A muscle-testing machine has three identical drives. This shaft takes torque from a strain-gauge sensor to the driven hub and carries the hub's side loads. Positions are measured from the housing's front face, plus toward the hub.
- Two taper roller bearings 30212, bore 60 mm. The rear cone's back lies at −73.75, the front cone's outer end at −13.25.
- The hub presses on the front cone and needs centring there. Its internal spline (module 2.5, 20 teeth, 20°) runs from +14 to +44.
- A spacer sits between the two cones, 70 mm across with a bore of 60.2 mm. It is ground to the length that sets the preload.
- An M16 screw on the axis pulls the hub on and clamps hub, cones and spacer against the shaft's shoulder.
- The sensor's face lies at −96. It has a spigot 76 mm across and 2.5 high, and eight M10 threads on a 100 mm circle.
- An encoder ring of 124 mm bore sits between −79 and −84.
- Torque: 720 N m at peak, 1,400 N m in an emergency stop.
- 120 a year.

Bearings, spline and sensor all have to run on one axis, so I make the shaft in one piece, turned from quenched and tempered 42CrMo4. The bearing journal is ground to 60.02 mm for a tight fit. It runs on to −7, which leaves 6 mm in front of the cone to centre the hub.

The spline is hobbed, and the hob needs room to run out. That is the neck, 43 mm across, between journal and teeth. It is also the weakest section, because the M16 hole reaches into it: 1,400 N m over 15,300 mm³ gives 91 MPa, and 720 N m gives 47.

At the back, a flange 124 mm across and 18 thick carries the encoder ring on its rim. A recess 3 mm deep takes the sensor's spigot. The eight M10 heads are sunk 11 mm into the flange, which leaves 7 mm under each head. The thread in the end is 32 mm deep, two diameters.

The model, in build123d:

```python
"""Output shaft."""

import math
from build123d import *

TAPER_BORE = 60
TAPER_T = 23.75
REAR_SEAT = -50
M5 = 0.02
FLANGE_D, FLANGE_FRONT, FLANGE_BACK, TORQUE_PCD = 124, -78, -96, 100
SPLINE_MODULE = 2.5
SPLINE_TEETH = 20
SPLINE_FROM = 14
SPLINE_TO = 42
NECK_D, NECK_FROM = 43, -7  # the hob's run-out
DOWN = (Align.CENTER, Align.CENTER, Align.MAX)
Z = Vector(0, 0, 1)
THREAD_PITCH = {3: 0.5, 4: 0.7, 5: 0.8, 6: 1, 8: 1.25, 10: 1.5, 12: 1.75, 16: 2}
TAP_DRILL = {3: 2.5, 4: 3.3, 5: 4.2, 6: 5, 8: 6.8, 10: 8.5, 12: 10.2, 16: 14}
CLEARANCE = {3: 3.4, 4: 4.5, 5: 5.5, 6: 6.6, 8: 9, 10: 11, 12: 13.5, 16: 17.5}
CAP_HEAD = {3: 5.5, 4: 7, 5: 8.5, 6: 10, 8: 13, 10: 16, 12: 18, 16: 24}


def sin(angle):
    return math.sin(math.radians(angle))


def cos(angle):
    return math.cos(math.radians(angle))


def polar(radius, angle):
    return radius * cos(angle), radius * sin(angle)


def at(x, y, z, way=Z):
    """A place on a face; way points out of the face."""
    return Location(Plane((x, y, z), z_dir=way))


def on_face(points, z, way=Z):
    return [at(x, y, z, way) for x, y in points]


def circle_of(pcd, count, start=0):
    return [polar(pcd / 2, start + 360 * k / count) for k in range(count)]


def drill(d, depth, places):
    with Locations(*places):
        Cylinder(d / 2, depth, align=DOWN, mode=Mode.SUBTRACT)


def tap_blind(d, depth, places):
    drill(d, depth, places)
    drill(TAP_DRILL[d], depth + 3 * THREAD_PITCH[d], places)


def counterbore(d, depth, places):
    drill(CLEARANCE[d], depth, places)
    drill(CAP_HEAD[d] + 1.5, d + 1, places)


def chamfered(profile):
    """The corners of a turned profile (radius, z); a third number chamfers that corner."""
    points = []
    for before, corner, after in zip(profile[-1:] + profile[:-1], profile, profile[1:] + profile[:1]):
        here = Vector(corner[:2])
        points += [here + (Vector(other[:2]) - here).normalized() * corner[2] for other in (before, after)] if len(corner) > 2 else [here]
    return [(p.X, p.Y) for p in points]


def section(profile):
    with BuildSketch(Plane.XZ) as sketch:
        Polygon(*chamfered(profile), align=None)
    return sketch.sketch


def spline_points(root, tip, thicker):
    """The outline of the involute spline, 20 degrees, with a tooth on +X."""
    pitch_r = SPLINE_MODULE * SPLINE_TEETH / 2
    base_r = pitch_r * cos(20)
    involute = lambda r: math.tan(a := math.acos(min(base_r / r, 1))) - a
    half = lambda r: math.degrees((math.pi * SPLINE_MODULE / 2 + thicker) / (2 * pitch_r) + involute(pitch_r) - involute(r))
    flank = [root, base_r, pitch_r - 0.5, pitch_r + 1, tip]
    return [polar(r, 360 * k / SPLINE_TEETH + side * half(r)) for k in range(SPLINE_TEETH) for side in (-1, 1) for r in flank[::-side]]


TORQUE_SCREWS = circle_of(TORQUE_PCD, 8, 22.5)
TAPER_JOURNAL = (TAPER_BORE + M5) / 2
SPLINE_TIP = SPLINE_MODULE * (SPLINE_TEETH / 2 + 1)
OUTPUT_SHAFT = [(0, SPLINE_TO), (SPLINE_TIP, SPLINE_TO, 1), (SPLINE_TIP, SPLINE_FROM), (NECK_D / 2, SPLINE_FROM), (NECK_D / 2, NECK_FROM), (TAPER_JOURNAL, NECK_FROM, 1),
                (TAPER_JOURNAL, REAR_SEAT - TAPER_T), (37, REAR_SEAT - TAPER_T),
                (37, FLANGE_FRONT), (FLANGE_D / 2, FLANGE_FRONT, 1), (FLANGE_D / 2, FLANGE_BACK, 1), (38, FLANGE_BACK, 0.5), (38, FLANGE_BACK + 3), (0, FLANGE_BACK + 3)]

with BuildPart() as shaft:
    revolve(section(OUTPUT_SHAFT), Axis.Z)
    with BuildSketch(Plane.XY.offset(SPLINE_FROM)):
        Circle(SPLINE_TIP + 1)
        Polygon(*spline_points(SPLINE_TIP - 2.25 * SPLINE_MODULE, SPLINE_TIP + 0.05, 0), align=None, mode=Mode.SUBTRACT)
    extrude(amount=SPLINE_TO - SPLINE_FROM, mode=Mode.SUBTRACT)
    counterbore(10, FLANGE_FRONT - FLANGE_BACK, on_face(TORQUE_SCREWS, FLANGE_FRONT))
    tap_blind(16, 32, [at(0, 0, SPLINE_TO)])

result = shaft.part
```
